This frame carries a tipping tray's hinge and drive. x runs inboard from the hinge, y rearward from mid-shaft, z up from the floor.

- Self-aligning bearing units: axis z = 78, spigot 38, four M3 on a 46 circle, flanges seated at y = ±46.
- The shaft, with 12 mm ends, arrives with arms and pulley fitted.
- Motor bracket: M5 threads at x = 49 and 111, y = 24; it slides ±2 in x against a belt that pulls up to 530 N. The motor's pulley, at x = 80, z = 54, needs keeping clear of cables. The gear motor, 56 across, runs rearward on the same axis from y = 11.
- Stop pin, 8 mm: x = 38.5, z = 62.7. M8 sensor in front: x = 50, z = 79.
- Floor holes for M5: (49, -28), (85, -28), (66, 28), (88, 28). Dowels, 4 mm: (45, -12), (116, -12). Drain, 7 mm: (67, -28). Slots 12 wide under the bracket's threads let its screws in from below.
- A chassis flange, 20 high, stands at x = 26 to 29.
- Drips fall in from above. 3,000 a year.

Self-aligning bearings allow cheeks that lean a little, so one bent U of 3 mm steel will do, without machining the cheeks in line. It is laser-cut, bent and zinc plated.

The hinge lies beyond the chassis flange. The base therefore ends inboard of it, and the cheeks reach out over the top.

The shaft comes with its arms on. Each cheek has a 14 mm slot, open at the top, that lets the 12 mm shaft ends down into place. The bearing units then enter their 38.2 mm seats from outside and lock the shaft in.

The base and a tongue run under the motor bracket, with slots for its screws. A bent tab holds an M4 jack screw that pushes the bracket against the belt. The tab is 50 mm wide, because 530 N at 25.5 mm above the middle of the base would put 500 MPa on the root of an 18 mm one, and S235 steel yields at 235. On the 50 x 3 mm root it is 180 MPa. The front cheek turns the corner round the motor's pulley and keeps cables off.

One dowel has a round hole and the other a slot, so their spacing cannot bind. A 7 mm hole drains the floor.

The part in CadQuery (millimetres):

```python
"""Tilt frame. The solid has its hinge at x = -145, z = 96, the chassis floor at z = 18 and mid-shaft at y = 0; in the places listed below, mid-shaft is y = -95."""

import math
import cadquery as cq

HINGE_X, HINGE_Z = -145, 96
TILT_STOP = 60
ARM_YS = (-126, -64)
SKIRT_Z = 12
WALL = 3
CLEAR = {2: 2.2, 3: 3.4, 4: 4.5, 5: 5.5, 6: 6.6}  # ISO 273 clearance holes
CLINCH = {3: 4.2, 4: 5.4, 5: 6.4}  # holes for self-clinching nuts and standoffs
DOWEL_SLIP = 4.05
BEARING_BORE = 12
PLATE_T = 3
CHASSIS_Z = SKIRT_Z + WALL
DECK_Z = CHASSIS_Z + PLATE_T
ARM_TAIL_XS = (-9, 2)
TILT_Y = sum(ARM_YS) / 2
FRAME_W, FRAME_XS, FRAME_TONGUE = 92, (-109, -50), (-20, 64)  # the tongue: its end and its width
FRAME_HEAD = [(FRAME_XS[0], 42), (-172, 74), (-172, 123)]
GUARD_X, GUARD_L, GUARD_Z = -38, 48, 94
FRAME_FRONT, FRAME_REAR = [(-85, 123), (-85, GUARD_Z), (-50, GUARD_Z)], [(-118, 123), (-118, 100), (-98, 90), (-98, 60), (-78, 40), (-50, 40)]
FRAME_SCREWS = [(-96, -123), (-60, -123), (-79, -67), (-57, -67)]
FRAME_DOWELS, DOWEL_SLOT = [(-100, -107), (-29, -107)], (5.2, 4.2)  # the first stands in a reamed hole, the second in a slot that points at it
DRAIN_D = 7
FRAME_DRAIN = (-78, -123)
JACK_Z = 45
JACK_TAB_W = 50  # at 18 its root would yield under the belt's pull
HOUSING_D = 38
HOUSING_PCD = 46
STOP_D, STOP_ARM = 8, 41
SENSOR_AT = (-95, 97)
SENSOR_D = 8
BELT_CENTRES = 83.48
MOTOR_Y, MOTOR_Z = -84, 72
MOTOR_X = HINGE_X + math.sqrt(BELT_CENTRES**2 - (HINGE_Z - MOTOR_Z) ** 2)
BRACKET_SCREW = (31, 13)
BRACKET_TRAVEL = 4


def polar(radius, degrees, about=(0, 0)):
    return about[0] + radius * math.cos(math.radians(degrees)), about[1] + radius * math.sin(math.radians(degrees))


def bolt_circle(diameter, count, start=0, about=(0, 0)):
    return [polar(diameter / 2, start + 360 * k / count, about) for k in range(count)]


def bent(sheet, inside, outside, t):
    """An angle of sheet, its corner edges rounded to a bend with an inner radius of one thickness."""
    return (
        sheet.edges(cq.selectors.NearestToPointSelector(inside)).fillet(t)
        .edges(cq.selectors.NearestToPointSelector(outside)).fillet(2 * t)
    )


def channel(length, width, height, t):
    """A U, sized over its outside."""
    inside = (
        cq.Workplane("XY", origin=(0, 0, t))
        .box(length, width - 2 * t, height - t, centered=(False, True, False))
        .edges("|X and <Z").fillet(t)
    )
    return (
        cq.Workplane("XY")
        .box(length, width, height, centered=(False, True, False))
        .edges("|X and <Z").fillet(2 * t)
        .cut(inside)
    )


BRACKET_SCREWS = [(MOTOR_X + s * BRACKET_SCREW[0], MOTOR_Y + BRACKET_SCREW[1]) for s in (1, -1)]
STOP_AT = polar(ARM_TAIL_XS[1] + STOP_D / 2, TILT_STOP, polar(STOP_ARM, TILT_STOP - 90, (HINGE_X, HINGE_Z)))
HOUSING_SCREWS = bolt_circle(HOUSING_PCD, 4, 45, (HINGE_X, HINGE_Z))
JACK_X, JACK_Y = FRAME_XS[0] - 2 * PLATE_T, MOTOR_Y - PLATE_T / 2  # the outer face of its tab; the edge of the bracket

(left, right), root = FRAME_XS, DECK_Z + 3 * PLATE_T

# belt guard
x, y, end = GUARD_X, -FRAME_W / 2, GUARD_L - FRAME_W / 2
guard = (
    cq.Workplane("XY", origin=(0, 0, root))
    .polyline([(MOTOR_X, y), (x, y), (x, end), (x - PLATE_T, end), (x - PLATE_T, y + PLATE_T), (MOTOR_X, y + PLATE_T)])
    .close()
    .extrude(GUARD_Z - root)
)
middle = (root + GUARD_Z) / 2
guard = bent(guard, (x - PLATE_T, y + PLATE_T, middle), (x, y, middle), PLATE_T)
guard = guard.edges("|X").edges(">Y").fillet(6)

frame = channel(right - left, FRAME_W, root - DECK_Z, PLATE_T).translate((left, 0, DECK_Z)).union(guard)

for y, edge, holes in ((PLATE_T - FRAME_W / 2, FRAME_FRONT, [(SENSOR_AT, SENSOR_D + 0.5)]), (FRAME_W / 2, FRAME_REAR, [])):
    cheek = (
        cq.Workplane("XZ", origin=(0, y, 0))
        .polyline([(left, root), *FRAME_HEAD, *edge, (right, root)])
        .close()
        .extrude(PLATE_T)
        .edges("|Y").filter(lambda e: e.Center().z > root + 1).fillet(6)
    )
    # the housing's seat, and the slot that the shaft is lowered through
    seat = (
        cq.Workplane("XZ", origin=(HINGE_X, y, HINGE_Z))
        .circle(HOUSING_D / 2 + 0.1)
        .extrude(PLATE_T)
        .moveTo(0, HOUSING_D / 2)
        .rect(BEARING_BORE + 2, HOUSING_D)
        .extrude(PLATE_T)
    )
    cheek = cheek.cut(seat)
    for at, d in [*holes, (STOP_AT, STOP_D), *((at, 3) for at in HOUSING_SCREWS)]:
        cheek = cheek.cut(cq.Workplane("XZ", origin=(0, y, 0)).pushPoints([at]).circle(d / 2).extrude(PLATE_T))
    frame = frame.union(cheek)

# tongue under the motor bracket
tongue = (
    cq.Workplane("XY", origin=(right, 0, DECK_Z))
    .rect(2 * (FRAME_TONGUE[0] - right), FRAME_TONGUE[1])
    .extrude(PLATE_T)
    .edges("|Z").fillet(6)
)
frame = frame.union(tongue)

# jack tab
y, top = JACK_Y - TILT_Y, JACK_Z + 7
tab = (
    cq.Workplane("XZ", origin=(0, y, 0))
    .polyline([
        (left + PLATE_T, DECK_Z), (JACK_X, DECK_Z), (JACK_X, top),
        (JACK_X + PLATE_T, top), (JACK_X + PLATE_T, DECK_Z + PLATE_T), (left + PLATE_T, DECK_Z + PLATE_T),
    ])
    .close()
    .extrude(JACK_TAB_W / 2, both=True)
)
tab = bent(tab, (JACK_X + PLATE_T, y, DECK_Z + PLATE_T), (JACK_X, y, DECK_Z), PLATE_T)
tab = (
    tab.edges("|X").edges(">Z").fillet(3)
    .cut(cq.Workplane("YZ", origin=(JACK_X, y, JACK_Z)).circle(4 / 2).extrude(PLATE_T, both=True))
)
frame = frame.union(tab)

deck_holes = (
    cq.Workplane("XY", origin=(0, -TILT_Y, DECK_Z))
    .pushPoints(FRAME_SCREWS).circle(CLINCH[5] / 2)
    .pushPoints(FRAME_DOWELS[:1]).circle(DOWEL_SLIP / 2)
    .pushPoints([FRAME_DRAIN]).circle(DRAIN_D / 2)
    .pushPoints(FRAME_DOWELS[1:]).slot2D(*DOWEL_SLOT)
    .pushPoints(BRACKET_SCREWS).slot2D(BRACKET_TRAVEL + CLEAR[5], CLEAR[5])  # slots to tighten the belt
    .extrude(PLATE_T)
)

result = frame.cut(deck_holes)
```
